- Turns with a servo motor's shaft and bends a thin ball bearing into an oval, which drives a strain wave gear.
- Datum: the plane of the bearing's balls.
- Bearing: 30.3 bore, inner ring 6.68 wide and 32.6 across its outside. It must be pushed out by 0.3 mm on one axis and drawn in by 0.3 on the other. Its cage starts at 32.9 across and ends 3.08 toward the motor.
- Shaft: 8 mm with a 3 x 3 key, entering from the motor's side.
- Room: 40 across and 11.5 toward the motor; 13 the other way.
- Load: 2 Nm in an emergency stop, at up to 2,000 rpm, and about 130 N along the shaft toward the gear.
- It must come off the shaft with a puller.
- Yearly need: 3,000.

The oval is the working surface, so it has to be true to the shaft bore. The piece is turned from stainless steel 420 bar, and the ellipse is then milled from the bore. Its half-axes are 15.46 and 14.86: the bearing's radius, 0.01 of press fit, and 0.3 more or less.

A shoulder 34 across and 1.1 thick stops the inner ring. It covers that ring even on the long axis and stays 0.26 mm clear of the cage. The 130 N toward the gear draw the ring away from this shoulder, so the ring is pressed on with retaining compound.

The hub toward the motor is 14 across and 5.5 long, and ends 9.9 mm from the ball plane. Its 3 mm wall just takes M3 x 3 set screws. Two of them, 90° apart and each 135° from the keyway, press the shaft toward the key's side. The keyway lies on the long axis, where there is most metal. At 2 Nm the key sees 2,000/4 = 500 N. Four M4 threads on a 22 circle take the puller.

The model, in CadQuery:

```python
"""Cam. Oval cam with its bearing shoulder and a rigid hub for the motor shaft.
z = 0 is the shoulder's face beside the hub, 4.44 from the plane of the balls, and z points toward the motor."""

from math import cos, radians, sin
import cadquery as cq

EDGE = 0.3  # lead-in chamfer
CORNER = 0.4  # radius at the foot of a shoulder
PRESS = 0.02  # interference of the flexible bearing, whose own play allows no more
WAVE = 0.3
FLEX_BORE = 30.3
FLEX_INNER_W = 6.68
SHOULDER_D, SHOULDER_T = 34, 1.1
CAM_T = SHOULDER_T + FLEX_INNER_W
CAM_HUB_D, CAM_HUB_H = 14, 5.5
SHAFT_D, KEY_W, KEY_TOP = 8, 3, 5.4  # 8 H7, with the keyway of a 3 x 3 key (DIN 6885) on the long axis
PULLER_CIRCLE, PULLER_HOLES, PULLER_SCREW, PULLER_SINK = 22, 4, 4, 4.8
SET_SCREW = 3
SET_SCREW_Z = 2.8
SET_SCREW_SINK = 3.8
SET_SCREW_ANGLES = (135, 225)


def polar(radius, angle):
    return radius * cos(radians(angle)), radius * sin(radians(angle))


CAM_LONG_R, CAM_SHORT_R = (FLEX_BORE + PRESS) / 2 + WAVE, (FLEX_BORE + PRESS) / 2 - WAVE

hub = (
    cq.Workplane("XZ")
    .moveTo(0, -SHOULDER_T)
    .lineTo(SHOULDER_D / 2, -SHOULDER_T)
    .lineTo(SHOULDER_D / 2, -EDGE)
    .lineTo(SHOULDER_D / 2 - EDGE, 0)
    .lineTo(CAM_HUB_D / 2 + CORNER, 0)
    .tangentArcPoint((CAM_HUB_D / 2, CORNER), relative=False)
    .lineTo(CAM_HUB_D / 2, CAM_HUB_H - EDGE)
    .lineTo(CAM_HUB_D / 2 - EDGE, CAM_HUB_H)
    .lineTo(0, CAM_HUB_H)
    .close()
    .revolve(360, (0, 0, 0), (0, 1, 0))
)

keyway = (
    cq.Workplane("XY", origin=(0, 0, -CAM_T))
    .box(KEY_TOP, KEY_W, CAM_T + CAM_HUB_H, centered=(False, True, False))
)

cam = (
    cq.Workplane("XY", origin=(0, 0, -CAM_T))
    .ellipse(CAM_LONG_R, CAM_SHORT_R)
    .extrude(FLEX_INNER_W)
    .faces("<Z")
    .edges()
    .chamfer(EDGE)
    .union(hub)
    .copyWorkplane(cq.Workplane("XY", origin=(0, 0, CAM_HUB_H)))
    .cskHole(SHAFT_D, SHAFT_D + 2 * EDGE, 90)
    .cut(keyway)
    .copyWorkplane(cq.Workplane("XY"))
    .polarArray(PULLER_CIRCLE / 2, 0, 360, PULLER_HOLES)
    .cskHole(PULLER_SCREW, PULLER_SINK, 90, CAM_T)
)

for angle in SET_SCREW_ANGLES:
    seat = cq.Plane(
        origin=(*polar(CAM_HUB_D / 2, angle), SET_SCREW_Z),
        xDir=(0, 0, -1),
        normal=(*polar(1, angle), 0),
    )
    cam = cam.copyWorkplane(cq.Workplane(seat)).cskHole(SET_SCREW, SET_SCREW_SINK, 90, CAM_HUB_D / 2)

result = cam
```
